A hose drum is made of two flanged discs joined back to back at its middle plane, which is the datum. This is the disc on the spring side; 3,000 a year.

- Joint to the other disc: four M6 on radius 131, heads 10.5 mm across on this side, and four M6 studs on radius 63, both sets at 45°.
- The hose pack reaches 85 mm from the datum, between radii 150.5 and 199.5. Full of water it weighs 12 kg, shared by both discs.
- Inside the disc sits a spring can of radius 125.5, with a flange of radius 147 from 90.5 mm outward. Nuts under that flange reach radius 144.
- A 21.9 mm shaft passes through the centre.
- The frame starts 104 mm from the datum, and guide rollers pass 272 mm from the axis.

The spring's 14.5 N·m goes through the studs. Outdoor use; people handle the rim.

One sheet has to be barrel, side wall and spring housing, so I draw it from 1.5 mm DC01 and powder coat it.

The floor lies on the datum. The wall rises from radius 147 to 149, a lean of 1.3° that lets the pressing leave the punch. Corner radii are 10 mm. The floor stays flat to radius 137, just enough for the M6 heads, which reach 136.3.

The side wall's inner face stands 86 mm from the datum, about 1.5 mm clear of the hose. It runs to radius 254.75, so 55 mm of rim stands above the full pack and 17 mm is left to the rollers.

A ring bead, 3 mm deep at radius 226, stiffens the wide flat. The edge is rolled outward to 8.5 mm, which stiffens it further and leaves no sharp edge for hands or hose. Holes are pierced after forming, so they stay round and in place.

CAD program (CadQuery, mm):

```python
"""Far disc."""

import math
import cadquery as cq

M6_CLEAR = 6.6
SKIN = 1.5
DISC_R, DISC_FACE, CURL_R, CURL = 254, 87, 3.5, 250  # to the middle of the sheet
BARREL_R, BARREL_TOP_R, DRAW_R = 147, 149, 10
RING_R, RING_W, RING_DEPTH = 226, 27, 3
CENTRE_HOLE, STUD_R, DRUM_BOLT_R = 32, 63, 131


def polar(r, degrees):
    return r * math.cos(math.radians(degrees)), r * math.sin(math.radians(degrees))


CURL_AT = DISC_R - CURL_R
DISC_PATH = [(0, SKIN / 2), (BARREL_R, SKIN / 2), (BARREL_TOP_R, DISC_FACE), (RING_R - RING_W / 2, DISC_FACE), (RING_R - RING_W / 6, DISC_FACE + RING_DEPTH),
             (RING_R + RING_W / 6, DISC_FACE + RING_DEPTH), (RING_R + RING_W / 2, DISC_FACE), (CURL_AT, DISC_FACE)]
STUDS, DRUM_BOLTS = ([polar(r, 45 + 90 * k) for k in range(4)] for r in (STUD_R, DRUM_BOLT_R))


def bends(side):
    """Start, middle and end of each bend, at a distance to the left of the sheet's middle."""
    arcs = []
    for (x0, z0), (x1, z1), (x2, z2) in zip(DISC_PATH, DISC_PATH[1:], DISC_PATH[2:]):
        a = math.atan2(z1 - z0, x1 - x0)
        b = math.atan2(z2 - z1, x2 - x1)
        r = math.copysign(DRAW_R, b - a)
        reach = DRAW_R * math.tan(abs(b - a) / 2)
        cx = x1 - reach * math.cos(a) - r * math.sin(a)
        cz = z1 - reach * math.sin(a) + r * math.cos(a)
        arcs.append([(cx - (side - r) * math.sin(h), cz + (side - r) * math.cos(h)) for h in (a, (a + b) / 2, b)])
    return arcs


def rim(r, degrees):
    """A point of the rolled rim, by the angle rolled so far."""
    x, z = polar(r, degrees - 90)
    return CURL_AT + x, DISC_FACE + CURL_R + z


def rolled_disc():
    outer, inner = CURL_R + SKIN / 2, CURL_R - SKIN / 2
    profile = cq.Workplane("XZ").moveTo(0, 0)
    for start, middle, end in bends(-SKIN / 2):
        profile = profile.lineTo(*start).threePointArc(middle, end)
    # the rolled rim
    profile = (
        profile.lineTo(*rim(outer, 0))
        .threePointArc(rim(outer, CURL / 2), rim(outer, CURL))
        .lineTo(*rim(inner, CURL))
        .threePointArc(rim(inner, CURL / 2), rim(inner, 0))
    )
    for start, middle, end in reversed(bends(SKIN / 2)):
        profile = profile.lineTo(*end).threePointArc(middle, start)
    return profile.lineTo(0, SKIN).close().revolve(360, (0, 0), (0, 1))


form = rolled_disc()

centre_hole = cq.Workplane("XY").circle(CENTRE_HOLE / 2).extrude(DISC_FACE)
bolt_holes = cq.Workplane("XY").pushPoints(STUDS + DRUM_BOLTS).circle(M6_CLEAR / 2).extrude(DISC_FACE)

result = form.cut(centre_hole).cut(bolt_holes)
```
